Design the drum barrel of a hand cable puller. It turns on a fixed sleeve, 12 mm outside, and winds 5 mm wire rope between two ratchet wheels.

Measure from the barrel's mid-plane. The wheels' inner faces stand at 14 mm on each side, and the wheels are 5 mm thick. Each has a 22.2 mm square hole, its corners rounded to a 28.2 mm circle. They must stay in phase and must not spread under the rope's side thrust. The handle's fork is 43 mm wide inside.

The rope pulls with 9.8 kN, and its top layer puts 322 N m on the drum. Its end carries an 11 mm swaged ball, which must hold the full pull with no wraps left and must not disturb the rope's bed. To spare the user's hand, keep the rope's centre on the first layer within 22 mm of the axis. Greased, outdoors; 50,000 a year.

The ball sets the diameter. With a 12.3 mm bore on the sleeve, a 35 mm barrel has 11.35 mm of wall, just enough to bury an 11 mm ball. The rope's centre then lies at 20 mm.

The rope hole, 5.5 mm, passes 9.7 mm from the axis and misses the bore by 0.8 mm. The ball rests on a drill-point cone. It first touches on a ring 5.7 mm across, barely outside the hole, and there 9.8 kN presses the steel past its yield. The ball beds in by about 0.1 mm, until a ring 1 mm wide, or 20 mm², bears the pull at some 490 MPa, near the yield of the cold-formed steel. The ball lies between radii of 6.35 and 17.35 mm, clear of the sleeve and below the rope's bed. The corner of its seat breaks into the bore, which I accept. The far end of the hole widens to 8 mm and then flares, to ease the rope out.

The blank is cold formed in 23MnB4, with 22 mm square ends that key the wheels in phase. The hole is drilled in a jig. The ends are staked over the wheels into lips 1.5 mm wide and 2 mm high, making 42 mm overall in the 43 mm fork.

The model, in FreeCAD:

```python
"""Barrel."""

import math

import FreeCAD as App
import Part
from FreeCAD import Vector

BEARING_BORE = 12.3
WHEEL_T = 5
BARREL_D, BARREL_L, BARREL_END_D, BARREL_AF = 35, 28, 28, 22  # its wall takes the rope's ball; square ends key the wheels
BARREL_KEY, BARREL_LIP = (BARREL_END_D, BARREL_AF, BARREL_AF), 1.5  # the lip holds the wheels against the rope's side thrust
LIP_H = 2
ROPE_HOLE = 5.5
ROPE_HOLE_Y = -9.7
ROPE_HOLE_Z = -7
SEAT_D, SEAT_X, EXIT_D, EXIT_X, MOUTH_D, MOUTH_X, DRILL_POINT = 11.3, 3.75, 8, -5.2, 13, -17.2, 118  # the exit widens to ease the rope out


def flatted(key, length, larger=0):
    """A round with flats, centred; key is its diameter and its widths along x and y."""
    d, x, y = (size + larger for size in key)
    cylinder = Part.makeCylinder(d / 2, length, Vector(0, 0, -length / 2))
    return cylinder.common(Part.makeBox(x, y, length, Vector(-x / 2, -y / 2, -length / 2)))


end = BARREL_L / 2 + WHEEL_T
lip = flatted(BARREL_KEY, LIP_H, 2 * BARREL_LIP)

barrel = Part.makeCylinder(BARREL_D / 2, BARREL_L, Vector(0, 0, -BARREL_L / 2)).multiFuse([
    flatted(BARREL_KEY, 2 * end),
    lip.translated(Vector(0, 0, end + LIP_H / 2)),
    lip.translated(Vector(0, 0, -end - LIP_H / 2)),
])
bore_end = end + 2 * LIP_H
barrel = barrel.cut(Part.makeCylinder(BEARING_BORE / 2, 2 * bore_end, Vector(0, 0, -bore_end)))

# The stepped rope hole, from the ball's seat to the mouth
slope = math.tan(math.radians(DRILL_POINT / 2))
profile = [
    (BARREL_D, 0),
    (BARREL_D, SEAT_D / 2),
    (SEAT_X, SEAT_D / 2),
    (SEAT_X - (SEAT_D - ROPE_HOLE) / 2 / slope, ROPE_HOLE / 2),
    (EXIT_X + (EXIT_D - ROPE_HOLE) / 2 / slope, ROPE_HOLE / 2),
    (EXIT_X, EXIT_D / 2),
    (MOUTH_X + (MOUTH_D - EXIT_D) / 2, EXIT_D / 2),
    (MOUTH_X, MOUTH_D / 2),
    (-BARREL_D, MOUTH_D / 2),
    (-BARREL_D, 0),
]
wire = Part.makePolygon([Vector(x, y, 0) for x, y in profile + profile[:1]])
rope_hole = Part.Face(wire).revolve(Vector(0, 0, 0), Vector(1, 0, 0), 360)
rope_hole.translate(Vector(0, ROPE_HOLE_Y, ROPE_HOLE_Z))

result = barrel.cut(rope_hole).removeSplitter()
Part.show(result)
```
